- Rear half of a toy robot's left arm, which a link swings outward by 90°.
- Datum: shoulder axis at the seam, forearm upright; x outward, y rearward, z up; mm.
- Shoulder post: 4.6 to 4.8 across. Body walls stand 3.1 from the seam, with caps of radius 11.7.
- Front half meets it at y = 0. Its screw boss, 4.6 across, ends at (14.7, -3.5, -18.5); its locating hole, 2.1 wide, is at (15.5, -5.8).
- Link: 1.6 thick, at y = 0.2 to 1.8, eye 7 across. Its 3.6 mm pin, on the front half, stands at (-3.5, 5.5) and reaches y = 2.85. The link points from 248° (arm down) to 168° (arm up), anticlockwise from +x.
- Hand lens on the axis x = 14.7: body 14.2, flange 17 across at z = -29.2 to -28, with a 2.9 mm notch at the rear.
- Tests: 90 N pull on the hand, 0.45 N m about the shoulder.
- 200,000 a year.

The shoulder disc has only 3.1 mm of room on this side, and the link must swing inside it. I make the disc 2.9 mm thick and sink a pocket 1.9 mm deep, shaped to the link's whole sweep. That leaves a 1 mm floor. A hole through it takes the end of the link's pin, which is then held on both sides.

The pocket takes away part of the hub, so the load from the hand needs another path. A spoke runs from the hub toward the armpit and meets a 2.6 mm rib that backs the corner, where a pull strains the arm most.

The rest is a 1.4 mm ABS shell, moulded in a straight-opening tool. A groove traps the hand's flange, and a 2.7 mm rib in its notch stops the hand from turning and wringing its wires. A peg and the screw's tube, which fits over the front boss, line up the halves.

The part in build123d (millimetres):

```python
"""Left arm rear."""

import math
from functools import cache
from build123d import *

WALL = 1.6
DRAFT = 1  # degrees, on walls
RIB_DRAFT = 0.6  # degrees, on ribs and bosses
GATE_RELIEF = 0.6  # room for the scar of a gate, which stands up to 0.5 proud
PLAY = 0.2  # across the screw boss's socket, and round the hand's flange
RUN_PLAY = 0.3
CLEAR_D = 2.6
BOSS_D = 4.6
WELL_D, WELL_OUTSIDE_D = 5, 7.4
WELL_FLOOR, SOCKET = 1.6, 1.2  # under the screw's head; how deep the boss enters the well's end
FLANGE_T = 1.2
CAP_R = 11.7
ARM_HANG = 7  # degrees inward as it hangs
DISC_T = 2.9  # of each half
FOREARM_X = 14.7
FOREARM = [(-30.8, 10.2), (-26, 11.7), (-20, 12.3), (-14.5, 11.7), (-10.8, 10.5)]  # (z, radius)
FOREARM_TOP = (-8, 7)
UPPER_ARM_AT, UPPER_ARM, UPPER_ARM_LEAN = (12.5, -9), (9, 14), 20
CUFF = [(-0.5, -15), (-0.5, -26), (12.5, -28.6), (12.5, -10.9)]  # from the forearm's axis
CUFF_SLOTS = [(2, -20.7, 8, 2.3), (5.8, -20.4, 9.6, 2.7)]  # x, z, length, width
CUFF_RISE, RIDGE_RISE, RIDGE_W = 0.6, 1.1, 8
HAND_D = 14.2
HAND_FLANGE_D, HAND_FLANGE_Z, ARM_HUB_D = 17, -29.2, 8
HAND_KEY_W = 2.7  # a rib in each half of the arm stands in a notch of the hand's flange
ARMPIT_RIB = [(1.5, -10), (5.6, -9.8), (5.2, -17)]  # backs the corner that a pull on the hand strains most
ARM_SCREW, ARM_PEG = (FOREARM_X, -3.5, -18.5), (15.5, -5.8)
LINK_Y = (0.2, 1.8)
LINK_PIN_D = 3.6
LINK_EYE_D = 7
ARM_LEVER = 6.5
ARM_LEVER_WAY = 116


def tan(degrees):
    return math.tan(math.radians(degrees))


def polar(centre, radius, degrees):
    return centre[0] + radius * math.cos(math.radians(degrees)), centre[1] + radius * math.sin(math.radians(degrees))


def bearing(a, b):
    return math.degrees(math.atan2(b[1] - a[1], b[0] - a[0]))


def outline(points, corner=0):
    area = sum(a[0] * b[1] - b[0] * a[1] for a, b in zip(points, [*points[1:], points[0]]))
    with BuildSketch() as sketch:
        Polygon(*(points if area > 0 else points[::-1]), align=None)
        if corner:
            fillet(sketch.vertices(), corner)
    return sketch.face()


def panel(u0, u1, v0, v1, corner=0):
    return outline([(u0, v0), (u1, v0), (u1, v1), (u0, v1)], corner)


def disc(centre, d):
    return Pos(*centre) * Face(Wire.make_circle(d / 2))


def bar(points, width):
    """A round-ended strip through the points."""
    with BuildSketch() as sketch:
        for a, b in zip(points, points[1:]):
            with Locations(((a[0] + b[0]) / 2, (a[1] + b[1]) / 2)):
                SlotCenterToCenter(math.dist(a, b), width, rotation=bearing(a, b))
    return sketch.face()


def tapered_bar(a, a_width, b, b_width):
    """A strip between two round ends of different sizes."""
    turn = math.degrees(math.acos((a_width - b_width) / 2 / math.dist(a, b)))
    (a0, a1), (b0, b1) = [[polar(at, width / 2, bearing(a, b) + side * turn) for side in (1, -1)] for at, width in ((a, a_width), (b, b_width))]
    with BuildSketch() as sketch:
        with BuildLine():
            ThreePointArc(a0, polar(a, a_width / 2, bearing(b, a)), a1)
            Line(a1, b1)
            ThreePointArc(b1, polar(b, b_width / 2, bearing(a, b)), b0)
            Line(b0, a0)
        make_face()
    return sketch.face()


def prism(face, start, stop, draft=0):
    """The face, which has its true size at z = start, drawn out to z = stop; draft narrows it on the way."""
    way = Vector(0, 0, abs(stop - start))
    face = face if face.normal_at().Z > 0 else -face
    solid = Solid.extrude_taper(face, way, draft) if draft else Solid.extrude(face, way)
    return Pos(0, 0, start) * (solid if stop > start else solid.mirror(Plane.XY))


def along_y(face, start, stop, draft=0):
    """A prism of an outline (x, z) in the front view."""
    return Plane.XZ.location * prism(face, -start, -stop, draft)


def block(x0, x1, y0, y1, z0, z1):
    return Solid.make_box(abs(x1 - x0), abs(y1 - y0), abs(z1 - z0), Plane((min(x0, x1), min(y0, y1), min(z0, z1))))


def turned(points):
    """A solid of revolution about z from its profile (radius, z)."""
    return Solid.revolve(Plane.XZ.location * outline(points), 360, Axis.Z)


def peg(d, tip, root, draft=RIB_DRAFT):
    """A round post on the z axis, d across at its tip and wider toward its root."""
    return turned([(0, tip), (d / 2, tip), (d / 2 + abs(root - tip) * tan(draft), root), (0, root)])


def to_back(x, y, z):
    return Pos(x, y, z) * Rot(-90, 0, 0)


def to_front(x, y, z):
    return Pos(x, y, z) * Rot(90, 0, 0)


def well(length):
    """The tube that sinks a screw's head down to its boss, and whose end is the boss's socket."""
    return peg(WELL_OUTSIDE_D, -SOCKET, length)


def well_bore(length):
    socket = (BOSS_D + PLAY) / 2
    return turned([(0, -SOCKET - 0.1), (socket + 0.35, -SOCKET - 0.1), (socket, -SOCKET + 0.3), (socket, 0), (CLEAR_D / 2, 0), (CLEAR_D / 2, WELL_FLOOR),
                   (WELL_D / 2, WELL_FLOOR), (WELL_D / 2 + length * tan(RIB_DRAFT), length + 1), (0, length + 1)])


def fitted(features, wall_middle, side):
    """Bosses and ribs, cut off in the middle of the wall of a half shell that lies in the block side."""
    outside = side - wall_middle
    return [max((feature - outside).solids(), key=lambda solid: solid.volume) for feature in features]


FRONT = block(-90, 90, -90, 0, -90, 150)
BACK = block(-90, 90, 0, 90, -90, 150)


def forearm(inset=0):
    """The barrel of the forearm; a negative inset gives the face of its plates."""
    side = [(r - inset, z) for z, r in FOREARM]
    side[0] = (side[0][0] + 0.35 * max(inset, 0), side[0][1] + max(inset, 0))
    top = (FOREARM_TOP[1] - inset / 2, FOREARM_TOP[0] - inset)
    with BuildPart() as part:
        with BuildSketch(Plane.XZ):
            with BuildLine():
                Spline(*side)
                Polyline(side[-1], top, (0, top[1] + 1), (0, side[0][1] - 0.7), side[0])
            make_face()
        revolve(axis=Axis.Z)
    return Pos(FOREARM_X, 0, 0) * Rot(0, 0, 90) * part.solid()


@cache
def arm_skin(inset=0):
    """The front of the arm with its shoulder disc, clear of the cap."""
    with BuildPart() as upper:
        with BuildSketch(Plane.XZ):
            Ellipse(UPPER_ARM[0] - inset, UPPER_ARM[1] - inset)
            split(bisect_by=Plane.YZ)
        revolve(axis=Axis.Z)
    with BuildPart() as skin:
        add(Pos(UPPER_ARM_AT[0], 0, UPPER_ARM_AT[1]) * Rot(0, -UPPER_ARM_LEAN, 0) * Rot(0, 0, 90) * upper.solid())
        add(forearm(inset))
        add(to_front(0, 0, 0) * Rot(0, 0, 180) * peg(2 * (CAP_R + 0.4 + inset), DISC_T - inset, 16, DRAFT), mode=Mode.SUBTRACT)
        add(to_front(0, 0, 0) * Rot(0, 0, 180) * peg(2 * (CAP_R - inset), DISC_T - inset, -3, 0))
        add(Pos(0, 1 if inset else 0, 0) * FRONT, mode=Mode.INTERSECT)
    return skin.solid()


ARM_WALL = 1.4
ARM_PIN = polar((0, 0), ARM_LEVER, ARM_LEVER_WAY + ARM_HANG)


def hand_keys(width, radius):
    """Toward front and back, from that radius outward."""
    return [block(-width / 2, width / 2, side * radius, side * HAND_FLANGE_D, -50, 50) for side in (1, -1)]


def hand_seat():
    neck, groove, low, high = HAND_D / 2 + 0.15, HAND_FLANGE_D / 2 + PLAY, HAND_FLANGE_Z - 0.05, HAND_FLANGE_Z + FLANGE_T + 0.05
    seat = turned([(0, -34), (neck, -34), (neck, low - 0.2), (groove, low), (groove, high), (neck, high + 0.2), (neck, high + 3), (0, high + 3)])
    scar = HAND_FLANGE_D / 2 + GATE_RELIEF  # a notch on each side of the seam takes the scar of the tip's gate
    return Pos(FOREARM_X, 0, 0) * (seat - hand_keys(HAND_KEY_W, neck + 0.05) + block(-scar, scar, -WALL, WALL, low, high))


@cache
def arm_shell():
    """What both halves of an arm have in common, as the front one has it."""
    with BuildSketch() as cuff:
        add(outline(CUFF, 0.8))
    slots = [along_y(bar([(x, z - (length - width) / 2), (x, z + (length - width) / 2)], width), -1, -16) for x, z, length, width in CUFF_SLOTS]
    plate = Pos(FOREARM_X, 0, 0) * along_y(cuff.face(), -3, -16, DRAFT).cut(*slots)
    floor = Pos(FOREARM_X, 0, 0) * Rot(0, 0, 90) * turned([(0, -33), (14, -33), (14, HAND_FLANGE_Z + 3.6), (0, HAND_FLANGE_Z + 1.6)]) & FRONT
    with BuildPart() as shell:
        add(arm_skin())
        add(forearm(-CUFF_RISE) & plate)
        add(forearm(-RIDGE_RISE) & along_y(panel(FOREARM_X + 6, FOREARM_X + 16, CUFF[2][1] + 0.4, CUFF[3][1] - 0.6), 0, -RIDGE_W / 2, 2))
        add(arm_skin(ARM_WALL), mode=Mode.SUBTRACT)
        add([*fitted([floor, along_y(bar(ARMPIT_RIB, 2.6), -7, 0, RIB_DRAFT)], arm_skin(ARM_WALL / 2), FRONT), along_y(disc((0, 0), ARM_HUB_D), 0, 0.5 - DISC_T)])
        add([hand_seat(), along_y(disc((0, 0), BOSS_D + 0.15 + RUN_PLAY), 1, -5)], mode=Mode.SUBTRACT)
    return shell.part


def link_pocket():
    """All that the link sweeps in the rear half."""
    with BuildSketch() as pocket:
        add(outline([(0, 0), polar((0, 0), 5.5, 88), polar((0, 0), 10, 120), polar((0, 0), 16, 141), polar((0, 0), 18, 190), polar((0, 0), 15, 239), polar((0, 0), 4.4, 214)]))
        add(disc(ARM_PIN, LINK_EYE_D + 0.9))
    return along_y(pocket.face(), -1, LINK_Y[1] + 0.1)


@cache
def make_left_arm_rear():
    joint, dowel = to_back(*ARM_SCREW), to_front(ARM_PEG[0], 0, ARM_PEG[1])
    with BuildPart() as half:
        add(arm_shell().mirror(Plane.XZ))
        add(along_y(tapered_bar((0.8, -4.2), 2.4, (4.4, -9), 4), 0, DISC_T - 0.5))  # a spoke from the hub to the armpit's rib
        add([link_pocket(), along_y(disc(ARM_PIN, LINK_PIN_D + 0.1), 0, DISC_T + 1)], mode=Mode.SUBTRACT)
        add(fitted([joint * well(20), dowel * (peg(3.4, 0, -12) + peg(1.9, 2.5, -1))], arm_skin(ARM_WALL / 2).mirror(Plane.XZ), BACK))
        add(joint * well_bore(25), mode=Mode.SUBTRACT)
    return half.part


result = make_left_arm_rear()
```
